- One of four brackets that hang an octocopter's landing gear and payload under its frame. This is the right-hand version: 60 a year.
- Datum: where the gear's rail passes under the arm's axis. x runs outward along the arm; heights from the rail's axis.
- Rail: 22 mm tube. Seen from below, it lies 67.5° anticlockwise from x. A separate cap clamps it from below with two M4 screws, 31 mm apart across the rail.
- Frame: two plates, 6 mm thick, centred at x = -20.8 and +33.2 mm, feet at +19 mm. Each has two M3 threads at ±13 mm to the sides.
- Body floor: plastic, +15 to +16.5 mm, with a window 68 x 38 mm centred at x = 6.2 mm, to be sealed round the part.
- The M3 screws must be reachable from below with the rail in place.
- Loads: 100 N from the payload; a rough landing twists it with 14 N m about the vertical.
- Rain, mud.

Metal must meet metal between gear and frame, because the plastic floor would creep under the screws. So a flange, 66 x 36 mm and 4 mm thick, fills the floor's window with 1 mm all round for sealant and bears on the plates' feet.

Four M3 screws at 54 x 26 mm hold it by friction. For the twist there is also a land, 1.5 mm high and 47.7 mm long, that stands between the plates with 0.15 mm at each end. Its ends are chamfered to find the gap. It is only a last stop: should the friction give, the screws, 30 mm from the middle, meet the walls of their 3.4 mm holes after 0.4°, and the land meets the plates after 0.5°. The screws can take the twist: 14 N m puts 117 N on each, or 233 N if only two bear, and an M3 screw stands over 1 kN in shear.

Below the flange a block, 14 x 40 mm, is turned to the rail's angle and carries half of a 22 mm saddle. It stops 0.5 mm short of the rail's centre, so that the cap clamps the tube before the faces meet. The M4 threads are blind and let no water through. The block leaves all four M3 heads open from below.

Two faces at an odd angle call for milling from a 6061-T6 block, in two set-ups. It is anodised black.

The part in FreeCAD (millimetres):

```python
"""Hanger right, drawn upside down: z points down from the rail's axis, so that a height of +19 mm is z = -19."""

import math
import FreeCAD as App
import Part
from FreeCAD import Vector

ARMS = 8
ARM_ANGLES = [360 / ARMS * (k + 0.5) for k in range(ARMS)]
FLOOR = -94
GEAR_D = 22
RAIL_Z = -109
FRAME_Y = 228
CLAMP_GAP = 1
HANGER_L = 40
HANGER_W = 14
HANGER_CORNER_R = 3
HANGER_PITCH = 31
HANGER_TAP = 13
HANGER_FLANGE, HANGER_LAND, HANGER_PLAY = (66, 36, 4), 1.5, 0.15  # length, width and corner radius; the land that stands between two yokes, and its play
YOKE_RS = (226, 280)
YOKE_T = 6
YOKE_BASE = -90
YOKE_FOOT_SCREW = 13
CLEAR = {3: 3.4, 4: 4.5}


def cos(angle):
    return math.cos(math.radians(angle))


HANGER_ARMS = (1, 2, 5, 6)
HANGER_R, YOKE_MID = FRAME_Y / cos(ARM_ANGLES[0]), sum(YOKE_RS) / 2  # these arms cross the rails between their yokes


def rounded_box(length, width, radius, height, x, z):
    """A box with round upright edges, centred on (x, 0), that stands on z."""
    box = Part.makeBox(length, width, height, Vector(x - length / 2, -width / 2, z))
    return box.makeFillet(radius, [e for e in box.Edges if e.BoundBox.ZLength > height / 2])


def saddle_block(height, screw_d, screw_depth):
    """Half of a rail hanger; the rail lies along x through the origin."""
    block = rounded_box(HANGER_W, HANGER_L, HANGER_CORNER_R, height - CLAMP_GAP / 2, 0, -height)
    cuts = [Part.makeCylinder(GEAR_D / 2, HANGER_W + 2, Vector(-HANGER_W / 2 - 1, 0, 0), Vector(1, 0, 0))]
    for y in (-HANGER_PITCH / 2, HANGER_PITCH / 2):
        cuts.append(Part.makeCylinder(screw_d / 2, screw_depth, Vector(0, y, -screw_depth)))
    return block.cut(cuts)


HANGER_ANGLE = ARM_ANGLES[HANGER_ARMS[0]]  # of the rail, against the arm above it
HANGER_NECK, HANGER_SEAT = FLOOR - RAIL_Z, YOKE_BASE - RAIL_Z  # from the rail's axis to the two faces of the flange
HANGER_MID, HANGER_LAND_L = YOKE_MID - HANGER_R, YOKE_RS[1] - YOKE_RS[0] - YOKE_T - 2 * HANGER_PLAY
HANGER_HOLES = [(r - HANGER_R, s * YOKE_FOOT_SCREW) for r in YOKE_RS for s in (-1, 1)]

saddle = saddle_block(HANGER_NECK, 4, HANGER_TAP)  # M4
saddle = saddle.rotated(Vector(0, 0, 0), Vector(0, 0, 1), HANGER_ANGLE)

flange = rounded_box(*HANGER_FLANGE, HANGER_SEAT - HANGER_NECK, HANGER_MID, -HANGER_SEAT)

land = Part.makeBox(
    HANGER_LAND_L, HANGER_FLANGE[1], HANGER_LAND,
    Vector(HANGER_MID - HANGER_LAND_L / 2, -HANGER_FLANGE[1] / 2, -HANGER_SEAT - HANGER_LAND),
)
land_edges = [
    e for e in land.Edges
    if e.CenterOfMass.z < -HANGER_SEAT - 0.9 * HANGER_LAND and e.BoundBox.YLength > HANGER_FLANGE[1] / 2
]
land = land.makeChamfer(HANGER_LAND / 3, land_edges)  # lead-in

block = flange.multiFuse([saddle, land]).removeSplitter()
holes = [
    Part.makeCylinder(CLEAR[3] / 2, HANGER_SEAT + HANGER_LAND + 1, Vector(x, y, -HANGER_SEAT - HANGER_LAND - 1))
    for x, y in HANGER_HOLES
]

result = block.cut(holes)
Part.show(result)
```
